- Two of these carry an oil tank, with motor and pump on its lid, on a platform of 5 mm plate.
- Full weight on the pair: about 1.2 t, spread over the tank's length.
- Datum: platform surface, z = 0, and the tank's middle line, x = 0.
- The tank's floor is flat 5 mm plate, 1,100 mm long and 680 wide. It should stand no higher than 60 mm.
- Joists under the platform run across the tank, 592 mm apart.
- The pack is bolted down by four 10 mm lugs, at z = 20 to 30. They reach in from each side and need an upright steel face at x = 295 mm.
- Outdoors; dirt and oil collect under the tank.
- 120 a year.

Each skid carries 6 kN. Between joists that bends it with 5.45 × 0.592² / 8 = 0.24 kN m.

I use channel, 90 x 45 x 6 mm, laid with its web up. The web gives the thin tank floor a seat 90 mm wide, and the two flanges stand on the platform like runners. The weakest edge has a section modulus of 5,950 mm³, so the stress is 40 MPa, well within mild steel S235.

The outer flange is the upright face that the lugs need. At 45 mm high it passes the lugs' top by 15 mm, which leaves room for a weld, and it lifts the tank enough to hose out dirt.

The skid is sawn square to 1,100 mm, the tank's full length, so the floor has no overhanging end. It needs no drilling, because the lugs take the bolts.

CAD program (CadQuery, mm):

```python
"""Tank skid, drawn along z about its own middle line, x = 0, which lies 250 from the tank's.

y points down in place: the web's face at y = 0 bears the tank's floor, and the flanges stand on the platform at y = 45.
"""

import cadquery as cq

TANK_L = 1100
SKID_SECTION = (90, 45, 6)

width, height, wall = SKID_SECTION

result = (
    cq.Workplane("XY")
    .moveTo(-width / 2, 0)
    .lineTo(width / 2, 0)
    .lineTo(width / 2, height)
    .lineTo(width / 2 - wall, height)
    .lineTo(width / 2 - wall, wall)
    .lineTo(-width / 2 + wall, wall)
    .lineTo(-width / 2 + wall, height)
    .lineTo(-width / 2, height)
    .close()
    .extrude(TANK_L)
)
```
